A moulded plastic handle needs a crank pin that pushes on the frame of a rope brake through a loose roller.

Take the pin's free end as datum. The roller is 6.5 mm in diameter, 3.2 mm long, with a 4.3 mm bore. It sits at the free end, must spin, and must not sink toward the handle. The brake's cam, 0.5 mm beyond the free end, keeps it from falling off. The plastic starts 4.2 mm from the datum and is 11.8 mm thick; its outer face should stay closed.

The roller brings up to 980 N sideways, 1.6 mm from the free end. The pin must not creep out of the plastic over years of use in heat, frost and rain. We need 200,000 a year.

This is a short cantilever. The roller's bore allows a 4 mm nose, 3.5 mm long. That is 0.3 mm more than the roller, which with the 0.5 mm to the cam has 0.8 mm of end play. The load acts 1.9 mm from the nose's root: 980 x 1.9 / 6.28 = 296 MPa, easy for hardened stainless 420, which also resists wear from the roller.

Behind the nose the pin steps up to 6 mm. The step stops the roller, and the thicker body spreads the load in the plastic. This body is 10.5 mm long, so it ends 14 mm from the datum and leaves 2 mm of plastic to close the outer face.

A groove 1.5 mm wide and 0.4 mm deep fills with plastic and locks the pin lengthwise. The stepped shape is cold formed from 6 mm wire, its nose extruded in two steps, to 5 and then to 4 mm, and the groove is rolled in before hardening.

The model, in FreeCAD:

```python
"""Stud."""

import FreeCAD as App
import Part
from FreeCAD import Vector

STUD_D = 6
STUD_L = 10.5
NOSE_D = 4
GROOVE_D, GROOVE_W, GROOVE_Z = 5.2, 1.5, -11  # locks the stud in the moulding
NOSE_L = 3.5

shank = Part.makeCylinder(STUD_D / 2, STUD_L, Vector(0, 0, -NOSE_L - STUD_L))
nose = Part.makeCylinder(NOSE_D / 2, NOSE_L, Vector(0, 0, -NOSE_L))
stud = shank.fuse(nose).removeSplitter()

# root and tip of the nose, then the foot of the shank
nose_edges = [
    e for e in stud.Edges
    if isinstance(e.Curve, Part.Circle) and abs(e.Curve.Radius - NOSE_D / 2) < 1e-6
]
stud = stud.makeFillet(0.3, nose_edges)
foot_edges = [
    e for e in stud.Edges
    if isinstance(e.Curve, Part.Circle) and abs(e.Curve.Center.z + NOSE_L + STUD_L) < 1e-6
]
stud = stud.makeFillet(0.5, foot_edges)

groove = Part.makeCylinder(STUD_D, GROOVE_W, Vector(0, 0, GROOVE_Z)).cut(
    Part.makeCylinder(GROOVE_D / 2, GROOVE_W, Vector(0, 0, GROOVE_Z))
)

result = stud.cut(groove)
Part.show(result)
```
